One cam turns a piston's 4.77 mm stroke into 4 mm of travel at three gripper jaws, pushing them out and pulling them in. Datum: centre of the pocket floor on which the cam's head lands when closed, z toward the jaws.

- Guide: 16 mm bore from z = -11 to 0, with a rod seal; pocket 28 mm across.
- Piston: meets the stem at z = -15.8, with a pilot 11.92 mm across and 5 mm long. An M6 screw reaches 12 mm past that face.
- Jaws at 0/120/240°: each ends in a T-shaped hook, 8 mm wide and 2.9 thick, on a 3.5 mm neck with 3.2 mm of space behind the hook. The hook's inner face slopes outward toward the piston, 40° from the axis, and passes radius 3.2 at z = 5.5.
- The cam is lowered over the hooks from the front and should turn itself into line.
- Thrust: 483 N opening, 362 N closing, greased.
- 1,000 a year.

The slots rub in both directions and are awkward to grind, so they must come off the mill at size. I use 42CrMo4 pre-hardened to 30 HRC, mill the slots on a tilted indexer, grind the stem, and nitrocarburise for a hard skin without a quench.

The head is 27.6 mm across and 5.5 mm high. Each slot is 9.5 mm wide and 3 mm high, under lips 3 mm thick. The 4.7 mm gap between the lips clears the neck and leaves 1.65 mm of overlap on each side of the hook. The floor pushes the jaw out; the lips pull it in.

Low on the slope the gap flares by 30° a side, so the necks turn the cam into line as it comes down.

The stem is 15.95 mm, with a 2 mm wide groove under the head where the grinding wheel runs out. The piston's seat is 12 mm across and 5.5 deep, with 8.5 mm of M6 thread below.

The part in build123d (millimetres):

```python
"""Cam. Its origin is the centre of the stem's end, at z = -15.8 from the brief's datum; z points toward the jaws here too."""

import math
from build123d import *

def tan(degrees):
    return math.tan(math.radians(degrees))


PITCH = {2.5: 0.45, 4: 0.7, 5: 0.8, 6: 1.0}  # ISO metric coarse
DRILL_POINT = 140
MOUTH = 0.2  # chamfer on tapped and reamed holes
EDGE = 0.3  # broken edges
LEAD, LEAD_L = 0.4, 1  # lead-in for seals, spigots and slides: across, along
STEM_PLAY = 0.05
ROOT_R = 0.5  # in hardened corners
JAWS = 3
JAW_ANGLES = [k * 360 / JAWS for k in range(JAWS)]
JAW_TRAVEL = 4
WEDGE = 40  # degrees from the axis
STROKE = JAW_TRAVEL / tan(WEDGE)
STOP_Z = -6  # this and POCKET_Z count from the guide's seat on the body, 5 mm behind the brief's datum
STEM_BORE = 16
POCKET_Z = 5
PILOT_D = 12
PILOT_H = 5
STEM_D, STEM_L = STEM_BORE - STEM_PLAY, POCKET_Z - STOP_Z + STROKE
STEM_RELIEF_D, STEM_RELIEF_W = 14.4, 2  # run-out for the grinding wheel
HEAD_D, HEAD_H = 27.6, 5.5
CAM_H = STEM_L + HEAD_H
PILOT_SEAT_H = PILOT_H + 0.5
CAM_TAP = (6, 8.5, 11.5)  # from the floor of the pilot's seat
WEDGE_R = 3.2  # where a slot's floor meets the cam's front face; it leaves the head's underside just inside the stem's radius
SLOT_W, HOOK_T, LIP_T = 9.5, 3, 3  # the T-slot's width, its height and its lips, square to the floor
LIP_GAP = 4.7
FLARE_AT, FLARE = 8.5, 30  # so far down the slope the gap opens, by this angle a side, and the necks turn the cam into line
ON_BASE = (Align.CENTER, Align.CENTER, Align.MIN)


def half_section(*points):
    """An outline in (x, z): half of a round piece, or the side of a flat one."""
    with BuildSketch(Plane.XZ) as section:
        Polygon(*points, align=None)
    return section.sketch


def stepped_hole(d, depth, core, drilled, point=DRILL_POINT, mouth=MOUTH):
    """A chamfered hole along -z, finished to d in a deeper drilled one."""
    with BuildPart() as hole:
        revolve(half_section((0, 0), (d / 2 + mouth, 0), (d / 2, -mouth), (d / 2, -depth), (core / 2, -depth),
                             (core / 2, -drilled), (0, -drilled - core / 2 * tan(90 - point / 2))), Axis.Z)
    return hole.part


def tapped_hole(d, depth, drilled, point=DRILL_POINT, mouth=MOUTH):
    return stepped_hole(d, depth, d - PITCH[d], drilled, point, mouth)


def wedge_plane(x, z):
    """The floor of a wedge slot, from its front edge: its z points out of the floor, its x down the slope."""
    return Plane((x, 0, z), x_dir=(tan(WEDGE), 0, -1), z_dir=(1, 0, tan(WEDGE)))


def lip_edge():
    """The edge of one of the cam's lips: down the slope, across it."""
    return [(-HEAD_D / 2, LIP_GAP / 2), (FLARE_AT, LIP_GAP / 2), (FLARE_AT + LIP_T, LIP_GAP / 2 + LIP_T * tan(FLARE))]


seat, stem, head = PILOT_D / 2, STEM_D / 2, HEAD_D / 2
with BuildPart() as slot:
    Box(HEAD_D, SLOT_W, HOOK_T, align=ON_BASE)
    with BuildSketch():
        Polygon(*[(x, -y) for x, y in lip_edge()], *lip_edge()[::-1], align=None)
    extrude(amount=HOOK_T + LIP_T)
    with Locations((0, 0, HOOK_T + LIP_T)):
        Box(HEAD_D, HEAD_D, head, align=ON_BASE)
with BuildPart() as cam:
    revolve(half_section((0, PILOT_SEAT_H), (seat, PILOT_SEAT_H), (seat, LEAD_L), (seat + LEAD, 0), (stem - LEAD, 0), (stem, LEAD_L),
                         (stem, STEM_L - STEM_RELIEF_W), (STEM_RELIEF_D / 2, STEM_L - STEM_RELIEF_W), (STEM_RELIEF_D / 2, STEM_L),
                         (head - EDGE, STEM_L), (head, STEM_L + EDGE), (head, CAM_H - EDGE), (head - EDGE, CAM_H), (0, CAM_H)), Axis.Z)
    roots = [(seat, 0, PILOT_SEAT_H), (STEM_RELIEF_D / 2, 0, STEM_L - STEM_RELIEF_W), (STEM_RELIEF_D / 2, 0, STEM_L)]
    fillet([cam.edges().filter_by(GeomType.CIRCLE).sort_by_distance(root)[0] for root in roots], ROOT_R)
    with Locations((0, 0, PILOT_SEAT_H)):
        add(tapped_hole(*CAM_TAP), (180, 0, 0), mode=Mode.SUBTRACT)
    # Three slanted flats, each with a T-slot: its floor opens the jaw, its lips close it
    with Locations(*[Rot(0, 0, angle) * wedge_plane(WEDGE_R, CAM_H).location for angle in JAW_ANGLES]):
        add(slot.part, mode=Mode.SUBTRACT)

result = cam.part
```
